- Covers the left side and top of a small bench pump that stands beside water bottles, and carries the upper edge of a separate right side plate.
- Datum: foot of the pump's front wall, x to the right, y to the rear, z up from the bench.
- Chassis: flanks at x ±78.5 from z 8 up; rear wall at y 268 to 270, up to z 308. M3 nuts in the left flank at (y 25, z 22) and (245, 22).
- A front cowl fills everything forward of y 30 above z 152. Its outer faces are at x -80 and z 312, to be met flush. Its lugs take M3 screws through the left side at (38, 170) and (38, 262).
- The side plate occupies x 78.5 to 80 up to z 312, with one M3 screw at (100, 286), which takes a loose lock nut on the inner face of the cover's lip.
- Drips come from the left and above. The cover comes off upward.
- 200 a year.

Since water drips from the left and above, those two faces are one piece with a bend between them and no seam. A 1.5 mm sheet of aluminium 5052-H32 fills exactly the room between the chassis at x -78.5 and the cowl's face at x -80. It is laser-cut, folded and powder coated.

A second bend at the right turns down a lip 36 mm deep. The side plate lies against it and is held by one screw, whose hole is 10 mm from the lip's lower edge. The lip also stands behind the upper right seam, where water might run in.

The front corner is cut away to y 30.3 and down to z 151.7, which leaves the cowl a 0.3 mm seam. At the rear the lip is notched by 3 mm, so that it passes the chassis wall when the cover is lifted. Cut straight up through the bend, the notch alone would also take a corner of 4 x 3 mm out of the top, where drips from above could fall in. So the top runs on flat over the notch to x 78.2, 0.3 mm short of the side plate, and is parted from the bend by a laser slit 0.3 mm wide. All five holes are 3.4 mm.

The model, in build123d:

```python
"""Wash cover. The left side and the top, with a lip that the right side is screwed to."""

import math
from build123d import *

RIGHT = (1, 0, 0)
LEFT = (-1, 0, 0)
REAR = (0, 1, 0)
CLEAR = {2.5: 2.9, 3: 3.4, 4: 4.5, 5: 5.5, 6: 6.6, 8: 9}
SEAM = 0.3
SHEET = 1.5
PANEL = 2
WASH_HALF = 80
WASH_D = 270
WASH_Z = (8, 312)
WASH_STEP = (30, 152)
WASH_LIP, WASH_SIDE_SCREW = 36, (100, 286)
WASH_SCREW_Y = (25, 245)
WASH_SCREW_Z = 20
WASH_COWL_SCREWS = ((38, 170), (38, 262))


def on(point, way, across=None):
    """A place at point whose z axis runs along way."""
    return Plane(origin=point, x_dir=across or (REAR if abs(way[0]) > 0.5 else RIGHT), z_dir=way).location


def at_x(x, points):
    return [(x, y, z) for y, z in points]


def block(xs, ys, zs, mode=Mode.ADD):
    with Locations((min(xs), min(ys), min(zs))):
        Box(abs(xs[1] - xs[0]), abs(ys[1] - ys[0]), abs(zs[1] - zs[0]), align=Align.MIN, mode=mode)


def bosses(points, way, d, length, mode=Mode.ADD):
    with Locations(*[on(p, way) for p in points]):
        Cylinder(d / 2, length, align=(Align.CENTER, Align.CENTER, Align.MIN), mode=mode)


def holes(points, way, d, depth):
    bosses(points, way, d, depth, Mode.SUBTRACT)


def outline(points, mode=Mode.ADD):
    """A sketch face through corners (a, b) or (a, b, radius)."""
    face = Face(Wire.make_polygon([p[:2] for p in points]))
    for p in points:
        if len(p) > 2:
            face = face.fillet_2d(p[2], [face.vertices().sort_by_distance(p[:2])[0]])
    add(face, mode=mode)


def folded(plane, points, t, width):
    """A strip whose outer face runs through points, bent at an inside radius of one thickness, and drawn out along the plane's normal."""
    ways = [(Vector(q) - Vector(p)).normalized() for p, q in zip(points, points[1:])]
    turns = [math.copysign(1, a.cross(b).Z) for a, b in zip(ways, ways[1:])]
    normals = [way.rotate(Axis.Z, 90 * turns[-1]) for way in ways]
    inner = [Vector(p) + (m + n) * (t / (1 + m.dot(n))) for p, m, n in zip(points, [normals[0], *normals], [*normals, normals[-1]])]
    radii = [2 * t if turn == turns[-1] else t for turn in turns]
    with BuildSketch(plane) as section:
        outline([points[0], *[(*p, r) for p, r in zip(points[1:], radii)], points[-1], (inner[-1].X, inner[-1].Y), *[(p.X, p.Y, 3 * t - r) for p, r in zip(inner[-2::-1], radii[::-1])], (inner[0].X, inner[0].Y)])
    extrude(section.sketch, width, dir=plane.z_dir)


WASH_SIDE_SCREWS = [*[(y, WASH_SCREW_Z + 2) for y in WASH_SCREW_Y], *WASH_COWL_SCREWS]

(low, high), (step_y, step_z), lip = WASH_Z, WASH_STEP, WASH_HALF - SHEET
with BuildPart() as part:
    folded(Plane.XZ.offset(-WASH_D), [(-WASH_HALF, low), (-WASH_HALF, high), (lip, high), (lip, high - WASH_LIP)], SHEET, WASH_D)
    block((-WASH_HALF, WASH_HALF), (0, step_y + SEAM), (step_z - SEAM, high), Mode.SUBTRACT)
    block((lip - 2 * SHEET - 1, lip), (WASH_D - PANEL - 1, WASH_D), (high - WASH_LIP, high), Mode.SUBTRACT)
    block((lip - 2 * SHEET - 1, lip - SEAM), (WASH_D - PANEL - 1 + SEAM, WASH_D), (high - SHEET, high))  # the top runs on flat over the notch, a slit away from the bend
    holes(at_x(-WASH_HALF, WASH_SIDE_SCREWS), RIGHT, CLEAR[3], SHEET)
    holes(at_x(lip, [WASH_SIDE_SCREW]), LEFT, CLEAR[3], SHEET)

result = part.part
```
